A balance's pan sits on a sliding pin inside a hollow aluminium stem. It must stand still up to 3.3 N and give way above that. When the load stands 40 mm off the axis it may hold on up to 6 N, but it mustn't jam.

Heights count from the stem's top end, downward negative. The stem's bore is 4 mm down to -18.7, widens there in a drill-point seat, and is 5 mm from -19 to -46. The bores are cut from opposite ends: they may be 0.05 mm out of line and shrink by 0.04 mm when finished. The pin rests upward against that seat.

A spring, 4.5 mm outside and 3.5 mm inside, stands on a plug at -49 and is 10 mm long when fitted. The pin must stop on the plug after 3.5 mm. At the top it enters a tapered socket, 3.92 mm at +3 narrowing to 2.8 mm at +8.5. 2,500 a year.

The risk is jamming. With the load 40 mm off the axis and a guided length L, friction takes 2 x 0.2 x 40 / L of the force. At L = 16 mm that is all of it, and the pin sticks. So I guide it at both ends of the stem: a 3.92 mm pin in the upper bore and a 4.88 mm piston reaching down to -39. Friction then takes 41% over 39 mm, so the pin slides at 3.3 / 0.59 = 5.6 N, within the 6 N.

It is turned in brass, which runs well in aluminium. The fits leave 0.08 and 0.12 mm. After the bores shrink, that still allows 0.06 mm of misalignment. Small chamfers lead the piston into its bore and to its seat.

Between its two guides the pin is turned down to 3.7 mm from -2 to the piston, and the piston to 4.7 mm from there to -35. Left at full width, the pin misses the 6 N limit when the bores are 0.05 mm out of line. To bear at both ends of the stem it may then have to lean 0.06 + 0.05 = 0.11 mm over 39 mm, which is 0.053 mm over the upper bore's 18.7 mm, and that bore gives only 0.04 mm. So it bears on both ends of the upper bore instead: friction takes 2 x 0.2 x 40 / 18.7 = 86%, and the pin holds on up to 3.3 / 0.144 = 23 N. With the bores in line it ends the same way: leaning leaves 0.04 - 0.06 x 18.7 / 39 = 0.011 mm at the upper bore's lower end, and 5.6 N at 40 mm bends the brass pin about 0.015 mm there. Turned down, pin and piston have 0.13 mm a side in the finished bores. Leaning takes at most 0.04 mm of that and bending about 0.02 mm, so only the two ends guide it, whichever way the bores are out of line, and the 39 mm hold.

The top carries the socket's taper. Below the piston a 3.2 mm tail keeps the spring straight and ends 3.5 mm above the plug, so it is the travel stop too.

The part in OpenSCAD (millimetres):

```openscad
// Plunger. Heights are the balance's own: the stem's top end is at 95.

$fn = 96;

SUPPORT_Z = 98;
STEM_ENDS = [40, 95];
STEM_BORE = 5;
STEM_SHOULDER = 76;
PLUNGER_BORE = 4;
PLUNGER_Z = 56;
PLUNGER_TRAVEL = 3.5;
PLUG_LENGTH = 6;
// room for the stem's hard anodising, and for its two bores, which are cut from opposite ends
PIN_PLAY = 0.08;
PISTON_PLAY = 0.12;
CONE_D = PLUNGER_BORE - PIN_PLAY;
CONE_TIP_D = 2.8;
CONE_TOP = 103.5;
SPRING_Z = STEM_ENDS[0] + PLUG_LENGTH;

// Where the drill's point, the plunger's seat in the stem, is d across.
function shoulder(d) = [d / 2, STEM_SHOULDER + 0.3 * (STEM_BORE - d)];

// From the tip: the taper for the socket, the pin, the chamfered piston that guides it low down, and the tail inside the spring.
module plunger_profile() {
    piston = STEM_BORE - PISTON_PLAY;
    lead_in = [0.2, 0.4];
    tail = 1.6;
    // Only the top of the pin and the end of the piston guide; between them both clear bores that are out of line.
    pin_relief = 3.7;
    piston_relief = 4.7;
    pin_guide_end = STEM_ENDS[1] - 2;
    piston_guide_top = PLUNGER_Z + 4;

    polygon([
        [0, CONE_TOP],
        [CONE_TIP_D / 2, CONE_TOP],
        [CONE_D / 2, SUPPORT_Z],
        [CONE_D / 2, pin_guide_end],
        [pin_relief / 2, pin_guide_end],
        shoulder(pin_relief),
        shoulder(piston - 2 * lead_in[0]),
        [piston_relief / 2, STEM_SHOULDER - lead_in[1]],
        [piston_relief / 2, piston_guide_top + lead_in[1]],
        [piston / 2, piston_guide_top],
        [piston / 2, PLUNGER_Z],
        [tail, PLUNGER_Z],
        [tail, SPRING_Z + PLUNGER_TRAVEL],
        [0, SPRING_Z + PLUNGER_TRAVEL],
    ]);
}

rotate_extrude() plunger_profile();
```
